This is the base on which a 35 kg field robot is built, 40 a year. Measured from the robot's middle, five pivot housings with 46 mm spigots, 64 mm flanges and four M4 threads on a 56 circle stand at 218 mm fore and aft by 160 to either side, and at 170 behind on the centreline. Each wheel housing can push sideways with 730 N. Two rails 44 mm high take the bending; their M5 threads lie 107.5 mm to either side, at 100 and 174 fore and aft. The shell's inner faces are 183.5 mm to either side, with the nose 359.5 ahead and the tail 367.5 behind. In the tail's middle a recess about 160 mm wide comes forward to 336, and at each wheel the flank has a window 60 mm wide. Tanks need 102 mm wide bays from 122.5 mm outward. A camera looks down through 40 mm at 152 ahead. Air enters through 80 × 116 at 220 ahead and leaves through 60 × 180 at 295 behind. Four ribs that carry the string trimmers stand on it, each on two M5 screws, 261 to 326 mm behind and 119 to 163 to either side. Two M6 stop pins for the flail's arm hang under it, one 92 behind and 46 to the right, the other 141 behind and 85 to the left. Both tanks breathe down through 10 mm holes. Shell, partitions, fuel cell stack, battery, pumps and the other units are screwed to it at the spots listed in the program. Mud and rain reach it from below.

Nearly everything asked for is a position in one plane, so a flat laser-cut sheet holds it all in one setting. The rails give the stiffness, and no bends are needed.

I choose 5052-H32, 2.5 mm thick. Even if four M4 screws took a housing's 730 N alone, 183 / (4 × 2.5) = 18 MPa in the holes would be little. Steel of that thickness would weigh three times as much.

The outline stays 0.5 mm inside the shell's flanks. At each wheel a round ear of 33.5 mm radius reaches out under the housing, 1.5 mm beyond its flange. The tank bays cut in from both sides and leave a waist 245 mm wide, which is where the rails matter most.

Spigot holes are 46.3 mm, so the housings locate in them and the screws only clamp. The smallest hole is 4.2 mm, wider than the sheet is thick, so the laser cuts them all. Two 8 mm holes drain the middle. Paint protects the underside.

The part in CadQuery (millimetres):

```python
"""Floor. The origin lies on the ground under the robot's middle, 293.5 below the sheet; x points to the tail, y to the robot's right, z up."""

import math
import cadquery as cq

AXLE_X = 218
TRACK_Y = 160
SWING_RANGE = (-3, 44)
SWING_X = 170
PIVOT, TOE = (410, 149), 4  # the trimmer arms' pivot, and how far they trail outward
HALF, BELT_TOP, HOOD_TOP, SHOULDER_R = 186, 384, 477, 94
NOSE_START = -268  # where the straight flank ends
NOSE_TIP, NOSE_CORNER = -362, 78
TAIL_X, TAIL_CROWN, SCOOP_FLARE, SCOOP_ROOT = 370, 13, 8, 14
TAIL_OUTER, TAIL_SCOOP, TAIL_INNER, TAIL_FLOOR = 50, 72, 22, 337
BAY_HALF = 51
BAY_BACK = 122.5
LUG_Y = 172
SADDLE_LUG_X = 64
BELT_LUG_X = 100
NOSE_LUGS, TAIL_LUGS = [(-348, -30), (-348, 30)], [(356, -102), (356, 102)]
CLEAR4 = 4.5
CLEAR5 = 5.5
CLEAR6 = 6.6
CLINCH4 = 5.4  # a clinch nut's hole
POST_X = -86
RIB_Y = 20
FLOOR_TOP, FLOOR_T, FLOOR_PLAY, EAR_R = 296, 2.5, 3, 33.5
DECK_T = 2.5
RAIL_Y = 121
RAIL_NUT = 13.5
RAIL_NUTS = (-174, -100, 100, 174)
RIB_LOW_SCREWS = (-148, POST_X)
KEY_HOLE = 9
HOSE_GROMMET = 10  # its hole
PARTITION_X = 79.5
PARTITION_RIM = 8
PARTITION_SCREWS_Y = (-145, -60, 60, 145)
AIR_Y = 82
DRAIN_D, DRAINS = 8, [(23, -40), (23, 40)]
PACK_X = 295
OUTLET = (60, 180, 26)
SWIVEL_SPIGOT = 46
SWIVEL_PCD = 56
FLAIL_ARM_IN, SWING_BUFFER_D, SWING_BUFFER_AT = 62, 16, 80
DRIVER_SIZE = (76, 56)
BOARD_EDGE = 4.5
DRIVER_AT = (132, -65)  # the flail's; the corners' boards stand on the decks' wings
STACK_AT = (21, 0)
STACK_FEET = [(x, y) for x in (-38, 38) for y in (-AIR_Y, AIR_Y)]
UNITS = {"Battery": ((-303, 0), [(x, y) for x in (-22, 22) for y in (-36, 36)]), "Mixer": ((-51, 66), [(0, -20), (0, 20)]),
         "Circulation pump": ((-52, -66), [(0, -16), (0, 16)]), "Dosing pump": ((-52, 0), [(0, -22), (0, 22)]),
         "Converter": ((-108, 0), [(-11, -50), (11, 50)]), "Computer": ((-197, 42), [(-43, 0), (43, 0)]),
         "Cooler": ((PACK_X, 0), [(x, y) for x in (-27, 27) for y in (-86, 86)])}
SEATS = ("Computer", "Cooler")  # the others stand on the floor
BLOWER_AT = (-298, 103)
BLOWER_SCREWS = [(-24, 29), (24, 29)]
FILTER_AT, FILTER = (-220, 0), (80, 116)  # the front room breathes through it, and the stack's blower with it
CAMERA_AT = (-152, 0)
CAMERA_HOLE = 40
CAMERA_SCREWS = [(0, -27), (0, 27)]
TANK_VENTS = [(62.5, 135), (-62.5, -135)]  # where the tanks breathe through the floor


def circle_of(d, count=4, start=45):
    turns = [math.radians(start + 360 * k / count) for k in range(count)]
    return [(d / 2 * math.cos(a), d / 2 * math.sin(a)) for a in turns]


def sheet_top():
    return cq.Workplane("XY", origin=(0, 0, FLOOR_TOP))


def outline(corners):
    """The closed wire through corners (u, v) or (u, v, radius), the first of them sharp."""
    spots = [cq.Vector(c[0], c[1], 0) for c in corners]
    path = sheet_top().moveTo(spots[0].x, spots[0].y)
    for k in range(1, len(corners)):
        here, r = spots[k], corners[k][2] if len(corners[k]) > 2 else 0
        if not r:
            path = path.lineTo(here.x, here.y)
            continue
        a, b = (spots[k - 1] - here).normalized(), (spots[(k + 1) % len(spots)] - here).normalized()
        half = math.acos(max(-1, a.dot(b))) / 2
        run = r / math.tan(half)
        first, middle, last = here + a * run, here + (a + b).normalized() * (r / math.sin(half) - r), here + b * run
        path = path.lineTo(first.x, first.y).threePointArc((middle.x, middle.y), (last.x, last.y))
    return path.close()


def inset(corners, by):
    """The corners of an anticlockwise outline, moved inward."""
    spots, out = [cq.Vector(c[0], c[1], 0) for c in corners], []
    for k, (corner, here) in enumerate(zip(corners, spots)):
        a, b = (here - spots[k - 1]).normalized(), (spots[(k + 1) % len(spots)] - here).normalized()
        spot = here + cq.Vector(-a.y - b.y, a.x + b.x, 0) * (by / (1 + a.dot(b)))
        out.append((spot.x, spot.y, corner[2] - math.copysign(by, a.cross(b).z) if len(corner) > 2 else 0))
    return out


def nose_plan(tip, corner, by=0, end=0):
    """The nose from above: straight flanks, two corners and a crowned front."""
    reach, flat = NOSE_START - tip, HALF - corner
    crown = (reach ** 2 + flat ** 2 - corner ** 2) / (2 * (reach - corner))
    lean = math.asin(flat / (crown - corner))

    def on_corner(a, side):
        return NOSE_START - (corner - by) * math.cos(a), side * (flat + (corner - by) * math.sin(a))

    return (
        sheet_top()
        .moveTo(end, by - HALF)
        .lineTo(*on_corner(math.pi / 2, -1))
        .threePointArc(on_corner(1, -1), on_corner(lean, -1))
        .threePointArc((tip + by, 0), on_corner(lean, 1))
        .threePointArc(on_corner(1, 1), on_corner(math.pi / 2, 1))
        .lineTo(end, HALF - by)
        .close()
    )


def shoulder(z):
    """How far the hood has drawn in from the belt at this height."""
    rise = z - (HOOD_TOP - SHOULDER_R)
    return SHOULDER_R - math.sqrt(SHOULDER_R ** 2 - rise ** 2)


def tail_plan(by=0, end=0):
    """The tail from above: two shoulders with the recess between them."""
    half, tail = HALF - shoulder(BELT_TOP), TAIL_X - 0.92 * shoulder(BELT_TOP)
    side = [(TAIL_FLOOR, TAIL_SCOOP - SCOOP_FLARE, SCOOP_ROOT), (tail, TAIL_SCOOP + SCOOP_FLARE, TAIL_INNER),
            (tail, half, TAIL_OUTER), (end - by, half)]
    corners = [(c[0], -c[1], *c[2:]) for c in side[::-1]] + [(TAIL_FLOOR + TAIL_CROWN, 0, 200)] + side
    return outline(inset(corners, by))


def frame(x, y, turn=0):
    return cq.Location((x, y, 0), (0, 0, 1), turn)


def trimmer_frame(side):
    """On the arm's pivot, x trailing."""
    return frame(PIVOT[0], side * PIVOT[1], side * TOE)


def leg_frame(way, side):
    """On the steering axis, y outward."""
    return frame(way * AXLE_X, side * TRACK_Y, 90 - 90 * side)


def spots_in(place, spots):
    return [(place * cq.Location((x, y, 0))).toTuple()[0][:2] for x, y in spots]


def board_holes(size):
    x, y = size[0] / 2 - BOARD_EDGE, size[1] / 2 - BOARD_EDGE
    return [(a, b) for a in (-x, x) for b in (-y, y)]


def unit_screws(unit):
    return spots_in(frame(*UNITS[unit][0]), UNITS[unit][1])


LEGS = [leg_frame(way, side) for way in (-1, 1) for side in (-1, 1)]
SWIVELS = LEGS + [frame(SWING_X, 0, 90)]
SWIVEL_SCREWS = [s for f in SWIVELS for s in spots_in(f, circle_of(SWIVEL_PCD))]
SHELL_SCREWS = [(way * x, side * LUG_Y) for x in (SADDLE_LUG_X, BELT_LUG_X) for way in (-1, 1) for side in (-1, 1)]
FLOOR_SCREWS = [s for unit in UNITS if unit not in SEATS for s in unit_screws(unit)] + spots_in(frame(*STACK_AT), STACK_FEET)
PARTITION_SCREWS = [(way * (PARTITION_X - PARTITION_RIM / 2), y) for way in (-1, 1) for y in PARTITION_SCREWS_Y]
FLOOR_NUTS = spots_in(frame(*CAMERA_AT), CAMERA_SCREWS) + spots_in(frame(*BLOWER_AT), BLOWER_SCREWS)
RAIL_SCREWS = [(x, side * (RAIL_Y - RAIL_NUT)) for x in RAIL_NUTS for side in (-1, 1)]
FLOOR_BOLTS = [s for side in (-1, 1) for s in spots_in(trimmer_frame(side), [(x, y) for y in (-RIB_Y, RIB_Y) for x in RIB_LOW_SCREWS])]
KEY_WAY = unit_screws("Computer")[1]  # a key reaches this screw through the floor, and the other through the filter's opening
SWING_BUFFERS = [spots_in(frame(SWING_X, 0, 90 + end), [(side * (FLAIL_ARM_IN / 2 + DECK_T + SWING_BUFFER_D / 2), SWING_BUFFER_AT)])[0]
                 for end, side in zip(SWING_RANGE, (1, -1))]
DRIVER_POSTS = spots_in(frame(*DRIVER_AT), board_holes(DRIVER_SIZE))


def window(spots, length, width, r):
    """Rounded rectangles through the sheet, to be cut."""
    return sheet_top().pushPoints(spots).rect(length, width).extrude(-FLOOR_T).edges("|Z").fillet(r)


floor = (
    nose_plan(NOSE_TIP, NOSE_CORNER, FLOOR_PLAY)
    .extrude(-FLOOR_T)
    .union(tail_plan(FLOOR_PLAY).extrude(-FLOOR_T))
    .union(sheet_top().pushPoints([s for leg in LEGS for s in spots_in(leg, [(0, 0)])]).circle(EAR_R).extrude(-FLOOR_T))
    .cut(window([(0, BAY_BACK + 40), (0, -BAY_BACK - 40)], 2 * BAY_HALF, 80, 3))
    .cut(window([FILTER_AT], *FILTER, 6))
    .cut(window([(PACK_X, 0)], *OUTLET))
)

for d, spots in [
    (SWIVEL_SPIGOT + 0.3, [s for f in SWIVELS for s in spots_in(f, [(0, 0)])]),
    (CLEAR4, SWIVEL_SCREWS + SHELL_SCREWS + NOSE_LUGS + TAIL_LUGS + FLOOR_SCREWS),
    (CLEAR4, PARTITION_SCREWS + unit_screws("Cooler")),
    (4.2, DRIVER_POSTS),
    (CLEAR5, RAIL_SCREWS + FLOOR_BOLTS),
    (CLEAR6, SWING_BUFFERS),
    (HOSE_GROMMET, TANK_VENTS),
    (DRAIN_D, DRAINS),
    (KEY_HOLE, [KEY_WAY]),
    (CAMERA_HOLE, [CAMERA_AT]),
    (CLINCH4, FLOOR_NUTS),
]:
    floor = floor.pushPoints(spots).hole(d)

result = floor
```
